Up to 30 W of heat has to leave a small gear motor that reverses and reaches 10,000 rpm, so its rotor carries a fan that draws air in from the rear and throws it out through two side vents. With the insulated end of the 23 mm rotor core as z = 0, the core has five slot mouths, 2 mm wide, open from 10.3 mm radius to its rim; the end turns fill the middle to 10.45 mm radius, fixed magnets with a 23.8 mm bore end at z = 0.2, the can's bore is 33.8 mm, the vents span z = 2.3 to 9.3 and the brush gear begins at z = 7.5. The rotor floats 0.15 mm each way, the winding runs hot, and 50,000 fans are needed a year.

Because the motor reverses, the blades are straight and radial: ten of them, 1 mm thick and 4.3 mm high, on a flat ring. Glass-filled nylon stands the heat beside the winding, and a simple two-part mould forms the whole fan.

Its bore is 21.1 mm, which just clears the end turns by 0.1 mm. The outside is 30 mm and leaves 1.9 mm to the can.

A foot inside the magnets' bore lifts the ring to z = 1.2, so it turns 1 mm behind the magnets and can be wider than the core. The blades end at z = 6.5, beside the vents and 1 mm short of the brush gear, more than the rotor's float.

Five legs, 1.9 mm wide and 3 mm long, stand in the slot mouths. They centre the fan and take its torque, so the bond only has to keep it from sliding off.

The model, in build123d:

```python
"""Fan. A ring of radial blades behind the magnets, which throws air out through the can's vents; z = 0 on the core's end."""

from build123d import *

EDGE = 0.3  # lead-in chamfer
POLES = 5
CORE_D = 23
SLOT_MOUTH = 2
FAN_D, FAN_BORE, FAN_WALL, FAN_STAND = 30, 21.1, 1, 1.2
FAN_BLADES, FAN_BLADE_H, FAN_LEG_L, FAN_LEG_PLAY = 10, 4.3, 3, 0.1  # its legs stand in the slots' mouths
MOULD_DRAFT = 1


def outline(*corners):
    """A closed outline; a third number rounds that corner."""
    with BuildSketch() as sketch:
        Polygon(*[corner[:2] for corner in corners], align=None)
        for x, y, *radius in corners:
            if radius:
                fillet(sketch.vertices().sort_by_distance((x, y, 0))[0], radius[0])
    return sketch.sketch


def half_section(*corners):
    """Half of a turned section, as (radius, z) corners."""
    return Plane.XZ * outline(*corners)


bore, foot, back = FAN_BORE / 2, CORE_D / 2, FAN_STAND + FAN_WALL
with BuildPart() as part:
    revolve(half_section((bore, 0), (foot, 0), (foot, FAN_STAND, 0.3), (FAN_D / 2, FAN_STAND), (FAN_D / 2, back), (bore, back)), Axis.Z)
    with BuildSketch(Plane.XY.offset(back)):
        with PolarLocations((FAN_D + FAN_BORE) / 4, FAN_BLADES):
            RectangleRounded((FAN_D - FAN_BORE) / 2 - 0.2, FAN_WALL, 0.3)
    extrude(amount=FAN_BLADE_H, taper=MOULD_DRAFT)
    with BuildSketch():
        with PolarLocations(foot, POLES):
            Rectangle(4 * FAN_WALL, SLOT_MOUTH - FAN_LEG_PLAY)
        Circle(foot, mode=Mode.INTERSECT)
        Circle(bore, mode=Mode.SUBTRACT)
    extrude(amount=-FAN_LEG_L)
    chamfer(part.edges().group_by(Axis.Z)[0].filter_by(GeomType.LINE), EDGE)

result = part.part
```
